The frame of a pump's motor is a mild steel tube, 168.2 mm outside with a 3.42 mm wall, and its top is to be thickened locally to at least 4.9 mm near the rear end. Measured from that end, the last 7 mm are bored later as a seat for the end shield, and the stator backs the wall from 55 mm on; the patch belongs between the two. Round the tube it may reach 30 degrees from the top toward the side away from the terminal box, and 5 degrees toward the box. It carries no working load, but people handle the motor there and condensate drips on it. We build 3,000 motors a year.

A local doubler meets this without making the whole tube heavier. DC01 sheet suits it, because it rolls easily to the frame's 84.1 mm radius and spot-welds to mild steel. At 2 mm thick it brings the wall to 3.42 + 2 = 5.42 mm. That is nominal: such sheet may run about 0.1 mm thin and the tube's wall about 0.3 mm, which still leaves 5.02 mm. Sheet of 1.52 mm would bring the wall to only 4.94 mm, and to 4.84 mm where the sheet runs thin: 0.06 mm short of the 4.9 mm, before the tube's wall varies at all.

The strap is cut by laser and rolled, with no tool of its own. It is 20 mm wide and covers 29 degrees, about 43 mm along the curve, which fits the stretch between end seat and stator. Its inner face follows the tube, so the welds pull the sheets closely together. Between the welds a fine seam remains, which would draw in condensate and rust; it gets a thin bead of paintable sealant all round the strap, and is then painted over with the motor. Welding comes before the seat is bored, so any distortion from the heat is cut away there. The four corners are rounded to 2 mm, as hands meet them when the motor is lifted. The outer edges are rounded to 0.3 mm all round, because left square, as the laser cuts them, they could cut a hand. This is done as the blank is deburred, before it is rolled.

CAD program (CadQuery, mm):

```python
"""Frame strap. Rolled to the frame and spot-welded to its top, near the rear end.

The origin is on the tube's axis, midway along the strap's width; Z runs along the tube and X out through the strap's middle.
On the motor that middle sits 17 mm from the tube's rear end, and 13.5 degrees from the top, away from the terminal box.
"""

import cadquery as cq

FRAME_D = 168.2
FRAME_R = FRAME_D / 2
STRAP_WIDE = 20
STRAP_SHEET = 2
STRAP_ARC = 29
STRAP_CORNER = 2
STRAP_EDGE = 0.3  # round the outer face, where hands meet it
thick = STRAP_SHEET
wide = STRAP_WIDE
arc = STRAP_ARC
corner = STRAP_CORNER
edge = STRAP_EDGE
r = FRAME_R

result = (
    cq.Workplane("XZ")
    .center(r + thick / 2, 0)
    .rect(thick, wide)
    .revolve(arc, (-r - thick / 2, 0, 0), (-r - thick / 2, 1, 0))
    .rotate((0, 0, 0), (0, 0, 1), -arc / 2)
    .edges("%LINE and (not |Z)")
    .fillet(corner)
    .faces(">X")
    .edges()
    .fillet(edge)
)
```
